Children may poke at a car charger's open socket, so two equal shutters close it, the second turned 180° about the socket's direction. Only a plug may open them. Positions are from the middle of the line where they meet: X across, Y in the direction of opening.
- Panel opening in front: 57 mm across. The plug's rim is just under 51.8 mm, with a flat on top. Both are centred 3.5 mm above the line where the shutters meet, so the opening reaches Y 32 over the upper shutter, and the rim reaches Y 22.4 over each.
- Each shutter slides 32 mm, in a box that is 26 mm deep and reaches X ±37, Y 64.5. Behind its front 8 mm it is only 58.5 mm wide.
- Two stops in the box, at Y 29.5 near the side walls, hold it when shut.
- Return spring: 11.8 mm across, from Y 15.8 to the box's end, 1.5 N shut and 5.5 N open.
- Two ribs on the box's back, from Y 61.5 to its end, flank the spring. A tab of the panel, 3 mm wide at X 0 and Y 61.9 to 63.9, reaches 13.9 mm into the box and keeps the spring there.
- A single finger or rod, pushed anywhere, must not open them.
- Plugging in takes less than 100 N in all.
- Rain gets in; no grease; −30 to 50 °C.
- 40,000 a year, two per charger.

A spring alone would yield to one rod, so each shutter locks the other. A pawl on one side hooks 1.5 mm behind the other shutter's cheek. Hook and cheek are raked 15°, so forcing the shutters apart pulls them tighter together.

Each pawl has a nose in the plug's way. The two noses stand 45 mm apart: a finger frees one, and the other still holds both shutters. The plug's rim presses both aside, by up to 25.9 − 22.5 = 3.4 mm. The pawl is 1.5 mm thick and bends over 31.6 mm, a strain of 3 × 1.5 × 3.4 / (2 × 31.6²) = 0.8%, which acetal takes again and again.

The plug then meets a 42° ramp on each shutter and drives them apart. The ramp is a skin about 2 mm thick, hollow behind, with a channel for the spring. Ears at the outer end rest on the box's stops.

The notch that clears the panel's tab is 4 mm wide and goes right through the skin from Y 29.5 outward. On the upper shutter the panel opening bares 2.5 mm of it, so a thin wire can get behind the shut shutter. With the notch alone, a straight wire could slant from the panel's front edge, 3 mm before the box, to Y 18 at the box's back, where the socket's mouth reaches Y 24.9, and on toward the contacts. So a rib crosses the spring's channel at Y 27.5 to 29.3, from the skin down to 12.5 mm from the box's back, 0.6 mm clear of the spring. A straight wire then lands at Y 25 or more, on the box's back wall. A bent one can still get round the rib.

Injection moulded acetal gives spring and slide in one piece and runs without grease. The opening force is to be tested.

CAD program (CadQuery, mm):

```python
"""Shutter. Its springy pawl hooks into the other shutter's cheek. Only a plug is wide enough to press both pawls' noses aside at once;
their tips then bear on the box's walls, which centres it.
X and Y are from the middle of the line where the shutters meet; Z points out of the socket, with the box's front at Z -13."""

from math import radians, tan
import cadquery as cq

HEIGHT = 480
WALL, DRAFT, PLAY = 3, 0.6, 0.3
RECESS_Z = -10
BACK, SHELF = RECESS_Z - WALL, -21  # the box's front; the level where the box narrows
WELL_RIM = -39
OPENING = 57
CASE = 2.5
SHUTTER_W = 58
SHUTTER_L = 32.5
SHUTTER_Z = (WELL_RIM + 0.2, BACK - 0.2)
CREST = 27.8
RAMP = 42
EAR = 3
PAWL_X = (30.5, 32)
PAWL_KNEE = 19
NOSE_X = 22.5
NOSE_Y = (-3.7, -0.5)
TOOTH_Y = (5, 9)
BARB, BARB_L, RAKE = 1.5, 6.5, 15  # barb and tooth are raked, so that a push on a shutter draws them together
BOX_X = 37
SHUTTER_SPRING_D, SHUTTER_SEAT = 11.8, 15.8
BAR_Z = (SHELF + 0.2, BACK - 0.2)


def about(size, middle=0):
    return middle - size / 2, middle + size / 2


def block(xs, ys, zs, r=0):
    """The oblong at the first level, narrowing toward the second."""
    oblong = cq.Sketch().rect(xs[1] - xs[0], ys[1] - ys[0])
    if r:
        oblong = oblong.vertices().fillet(r)
    return (
        cq.Workplane("XY", origin=(sum(xs) / 2, sum(ys) / 2, zs[0]))
        .placeSketch(oblong)
        .extrude(zs[1] - zs[0], taper=DRAFT)
    )


def blade(xs, *corners, drafted=False):
    """A profile of (Y, Z) corners across the span xs; if drafted, it thins from the first corner's level to the second's."""
    solid = cq.Workplane("YZ", origin=(xs[0], 0, 0)).polyline(corners).close().extrude(xs[1] - xs[0])
    if drafted:
        solid = solid.intersect(block(xs, about(2 * HEIGHT + 20), (corners[0][1], corners[1][1])))
    return solid


def ramp_z(y):
    return SHUTTER_Z[1] - (CREST - y) * tan(radians(RAMP))


def shutter_ramp():
    """The room over the ramp that the plug presses; a cheek stays at one side, notched for the other shutter's pawl."""
    high, half, (near, far) = SHUTTER_Z[1], SHUTTER_W / 2, TOOTH_Y
    return [
        blade((CASE - half, half + 0.5), (-0.3, high), (0, ramp_z(0)), (CREST, high), drafted=True),
        blade((-half - 0.2, 0), (-0.3, high), (0, ramp_z(0)), (near - PLAY, ramp_z(near - PLAY)), (near, high)),
        block((-4, 5), (0, BARB_L + 1), (high, BAR_Z[0] - PLAY))
        .rotate((0, 0, 0), (0, 0, 1), -RAKE)
        .translate((-half, far, 0)),
    ]


def shutter_hollow():
    low, roof = SHUTTER_Z[0], SHUTTER_Z[1] - 2
    return blade(about(SHUTTER_W - 4.8), (SHUTTER_L + 1, low), (SHUTTER_L + 0.5, roof), (CREST + 1, roof), (2.4, low), drafted=True)


(low, high), shelf, half = SHUTTER_Z, BAR_Z[0], SHUTTER_W / 2
(inner, outer), tip, hook = PAWL_X, half - BARB, -TOOTH_Y[1] - PLAY
throat = hook - (inner - tip) * tan(radians(RAKE))

# for the spring; a rib across its outer end stops a wire that comes through the tab's notch
channel = block(about(SHUTTER_SPRING_D + 4.4), (SHUTTER_SEAT - 2, SHUTTER_L - EAR - 0.2), (high, low)).cut(
    block(about(SHUTTER_SPRING_D + 0.8), (SHUTTER_SEAT - 0.15, SHUTTER_L), (low, high)).cut(
        block(about(SHUTTER_W), (SHUTTER_L - EAR - 2, SHUTTER_L + 1), (high + 1, WELL_RIM + SHUTTER_SPRING_D + 0.7))
    )
)

pawl = (
    cq.Workplane("XY", origin=(0, 0, shelf))
    .polyline([
        (outer, SHUTTER_L - 1), (inner, SHUTTER_L - 1),
        (inner, NOSE_Y[1]), (NOSE_X, NOSE_Y[1]), (NOSE_X, NOSE_Y[0]), (inner, NOSE_Y[0]),
        (inner, throat), (tip, hook), (tip, hook - 1), (half + 0.6, hook - BARB_L), (outer, hook - BARB_L),
    ])
    .close()
    .extrude(high - shelf, taper=DRAFT)
)

lower, upper = [block(about(SHUTTER_W), (-0.1, SHUTTER_L), (shelf, z)) for z in SHUTTER_Z]
shutter = lower.union(upper)
for room in [*shutter_ramp(), shutter_hollow().cut(channel)]:
    shutter = shutter.cut(room)
for x in about(2 * BOX_X - 9.8):  # ears
    shutter = shutter.union(block(about(9, x), (SHUTTER_L - EAR, SHUTTER_L), (shelf, high), 0.5))
shutter = shutter.union(pawl)
shutter = shutter.cut(block(about(4), about(2 * EAR, SHUTTER_L), (high, high - 2.5)))  # clears the panel's tab

# lead-in on the nose and the cheek
lead_in = (
    cq.Workplane("XZ")
    .polyline([(-OPENING / 2, high), (-NOSE_X, high - 4.7), (NOSE_X, high - 4.7), (OPENING / 2, high)])
    .close()
    .extrude(PAWL_KNEE, both=True)
)
shutter = shutter.cut(lead_in)

result = shutter
```
